Plastic feet creep under a bolt head. This part carries the clamp force of one M10 bolt straight through the foot of a bearing housing to the frame.

- The foot is 14.5 mm high at its pad, measured from the sole, and the pad is 25 mm wide.
- Bolt torque is 20 N m, about 10 kN of clamp force.
- The bolt needs at least 1.5 mm of movement each way along the base, and a little across it.
- The part is moulded into the foot. The mould shuts on both its ends, and no plastic may enter the bolt's opening.
- Plastic at heights 5 to 9.5 mm must keep it from sliding out.
- It is hosed daily with mildly alkaline foam.
- 60,000 are needed a year.

A length of flat-oval tube does the whole job, so I saw it from stainless 304 and grind it to 14.5 mm, flush with sole and pad. The mould can then shut on both ends.

The opening is 14 x 11 mm. An M10 bolt moves 2 mm each way along the base and 0.5 mm across it.

With a 1.5 mm wall the section is 68 mm². A 2.5 mm cross hole at mid-height, 7.25 mm, fills with plastic and keys the bush. It also leads into the bolt's opening, so shutting on the ends is not enough to keep plastic out: the mould needs a close-fitting pin, 14 x 11 mm, that fills the opening and stops the plastic level with the inside of the wall. The hole cuts the section to 60 mm², so 10 kN gives 166 MPa, below the roughly 210 MPa yield of annealed 304. The margin is modest: 25 N m would use all of it, and so would greased threads, so the torque has to be stated on the product, for dry threads.

The model, in build123d:

```python
"""Bolt bush."""

from build123d import *

PAD_H = 14.5
SLOT_L, BUSH_WALL = 14, 1.5
SLOT_W = 11
KEY_D = 2.5  # cross hole that fills with plastic and keys the bush

with BuildPart() as bush:
    with BuildSketch():
        SlotOverall(SLOT_L + 2 * BUSH_WALL, SLOT_W + 2 * BUSH_WALL)
        SlotOverall(SLOT_L, SLOT_W, mode=Mode.SUBTRACT)
    extrude(amount=PAD_H)
    with Locations(Plane.XZ * Pos(0, PAD_H / 2)):
        Hole(KEY_D / 2)

result = bush.part
```
